Wafer tweezers need an arm that presses on the wafer's delicate front face. Datum: heel end for x; the arm's inner plane for z, positive outward.
- The wafer's front lies at z = −3 when pinched, its rim at x = 119.2. Contact: 30 mm² at most, ending at x = 125, spread over 12 mm of width.
- The next wafer in the cassette is 4.2 mm above that front.
- At the working squeeze the arms' ends diverge by 2.5° toward the tips.
- The heel is fixed flat to the opposite arm from x = 0 to 18, narrows from 10 to 9 mm, and leans 2.2°, to z = 0.7 at x = 0.
- A thumb presses between x = 38 and 78. At x = 57.8, 3 N or less must move the tip 3.3 mm; 70 N is the worst case, 60 N of it taken by a 3 mm stop under the same spot.
- Non-magnetic; hotplates at 350 °C; solvent washing.

Yearly need: 3,000.

A plain lip 12 mm wide and 3.1 mm long would touch 37 mm², so the end is split into four fingers, each 1.8 mm wide. They touch 22 mm² and still span the full width.

The head is 0.5 mm thick and steps 3 mm down to the wafer. Its top stands about 3.5 mm over the front face, which leaves roughly 0.7 mm to the next wafer. The fingers toe in by 2.5°, so they lie flat once the arms have bowed. The 1.6 mm slots run up the step, and each finger can be levelled by itself.

Quarter-hard 316L sheet suits the heat and the washing. It is laser-cut, milled to thickness and slotted while flat, then formed in a press. A 0.6 mm leaf behind the 2 mm grip closes with 2.1 N; at 0.8 mm it would need about 5 N. The inner face stays flat at the grip, where the stop lands.

The model, in build123d:

```python
"""Upper arm."""

from math import radians, tan
from build123d import *

LENGTH = 125
JAW_W = 12
HEEL_L = 18  # to the middle of the set, where the arms part
SPREAD = 2.2  # set of each arm, degrees
SET_R = 10  # tight enough to yield in the die; the arms bear on each other here, which relieves the spot welds that fix the heel to the opposite arm
HEAD_X = 116  # the head has its full width from here
PLAN = [(0, 5.25, 4.8), (29, 4, 200), (62, 4.9, 200), (92, 1.7, 150), (109.5, 1.7, 16), (HEAD_X, JAW_W / 2, 0.5)]
SPRING_T, GRIP_T, NECK_T, JAW_T = 0.6, 2, 1.5, 0.5
SPRING_END, GRIP_FROM, GRIP_TO, NECK_X, TAPER_END = 28.5, 38, 64, 103, 115
RAMP = [(SPRING_END, SPRING_T, 40), (GRIP_FROM, GRIP_T, 15)]
TAPER = [(GRIP_TO, GRIP_T, 50), (NECK_X, NECK_T, 50), (TAPER_END, JAW_T, 10)]
BEVEL_Z, BEVEL_ANGLE = 1.2, 30  # both edges of grip and neck lean in above this height
GROOVES, GROOVE_PITCH = 39, 1.04
GROOVE_W = 0.6
GROOVE_DEPTH = 0.2  # coined
STEP_ANGLE, STEP_R = 85, JAW_T
FINGER_X, FINGER_H = 120.8, 3  # step toward the other arm
TOE = 2.5  # the fingers toe in by as many degrees as the squeezed arms bow, and so lie flat on the wafer
FINGER_STEP = (FINGER_X, -FINGER_H, TOE)
FINGERS, FINGER_W, FINGER_L = 4, 1.8, 3.1
FINGER_PITCH = (JAW_W - FINGER_W) / (FINGERS - 1)
SLOT_W = FINGER_PITCH - FINGER_W
SLOT_ROOT = 0.8  # the slots run up the step to this far from the head's inner face
TIP_R, OUTER_TIP_R = 0.25, 0.8


def rounded(corners):
    """A face through corners (x, y, radius)."""
    with BuildSketch() as sketch:
        with BuildLine():
            FilletPolyline([corner[:2] for corner in corners], radius=[corner[2] for corner in corners], close=True)
        make_face()
    return sketch.face()


def outline(length=LENGTH, tip_r=0):
    half = [*PLAN, (length, JAW_W / 2, tip_r)]
    return rounded([(x, -y, radius) for x, y, radius in half] + half[::-1])


def finger_outline():
    with BuildSketch() as sketch:
        add(outline(tip_r=OUTER_TIP_R))
        with Locations((LENGTH, 0)), GridLocations(0, FINGER_PITCH, 1, FINGERS - 1):
            Rectangle(2 * FINGER_L, SLOT_W, mode=Mode.SUBTRACT)
        fillet(sketch.vertices().group_by(Axis.X)[-1].sort_by(Axis.Y)[1:-1], TIP_R)
    return sketch.face()


def jaw_z(step, x):
    """Height of the face that meets the wafer."""
    step_x, height, toe = step
    return height - (x - step_x - abs(height) / tan(radians(STEP_ANGLE))) * tan(radians(toe))


def side_view(step, overbend=1):
    """Heel, spring, grip, taper and the jaw's two bends."""
    step_x, height, _ = step
    rise, set_r = HEEL_L * tan(radians(SPREAD * overbend)), SET_R / overbend
    foot_x = step_x + abs(height) / tan(radians(STEP_ANGLE))
    shift = JAW_T * tan(radians(STEP_ANGLE / 2)) * (-1 if height > 0 else 1)
    r1, r2 = (STEP_R + JAW_T, STEP_R) if height > 0 else (STEP_R, STEP_R + JAW_T)
    inner = [(0, rise, 0), (HEEL_L, 0, set_r + SPRING_T), (step_x, 0, r1), (foot_x, height, r2), (LENGTH, jaw_z(step, LENGTH), 0)]
    outer = [(0, rise + SPRING_T, 0), (HEEL_L, SPRING_T, set_r), *RAMP, *TAPER, (step_x + shift, JAW_T, r2),
             (foot_x + shift, jaw_z(step, foot_x + shift) + JAW_T, r1), (LENGTH, jaw_z(step, LENGTH) + JAW_T, 0)]
    return rounded(inner + outer[::-1])


def grip_cuts():
    """The bevels of grip and neck, and the grooves."""
    bevel_foot = offset(outline(), BEVEL_Z * tan(radians(BEVEL_ANGLE)), kind=Kind.INTERSECTION)
    with BuildPart() as cuts:
        with Locations((SPRING_END, 0, 0)):
            Box(TAPER_END - SPRING_END, JAW_W, GRIP_T, align=(Align.MIN, Align.CENTER, Align.MIN))
        extrude(bevel_foot, GRIP_T, taper=BEVEL_ANGLE, mode=Mode.SUBTRACT)
        with BuildSketch(Plane.XZ):
            for i in range(GROOVES):
                x = GRIP_FROM + i * GROOVE_PITCH
                top = GRIP_T - (GRIP_T - NECK_T) * max(x - GRIP_TO, 0) / (NECK_X - GRIP_TO)
                with Locations((x, top)):
                    Polygon((0, -GROOVE_DEPTH), (GROOVE_W, GROOVE_DEPTH), (-GROOVE_W, GROOVE_DEPTH), align=None)
        extrude(amount=JAW_W / 2, both=True)
    return cuts.part


def arm(step, plan):
    """What both arms share: the handle and a stepped jaw."""
    with BuildPart() as part:
        extrude(Plane.XZ * side_view(step), JAW_W, both=True)
        extrude(plan, JAW_W, both=True, mode=Mode.INTERSECT)
        add(grip_cuts(), mode=Mode.SUBTRACT)
    return part.part


with BuildPart() as part:
    add(arm(FINGER_STEP, finger_outline()))
    with BuildSketch(Plane.YZ.offset(FINGER_X)):
        with Locations((0, -SLOT_ROOT - FINGER_H)), GridLocations(FINGER_PITCH, 0, FINGERS - 1, 1):
            SlotOverall(2 * FINGER_H, SLOT_W, rotation=90)
    extrude(amount=LENGTH - FINGER_X, mode=Mode.SUBTRACT)

result = part.part
```
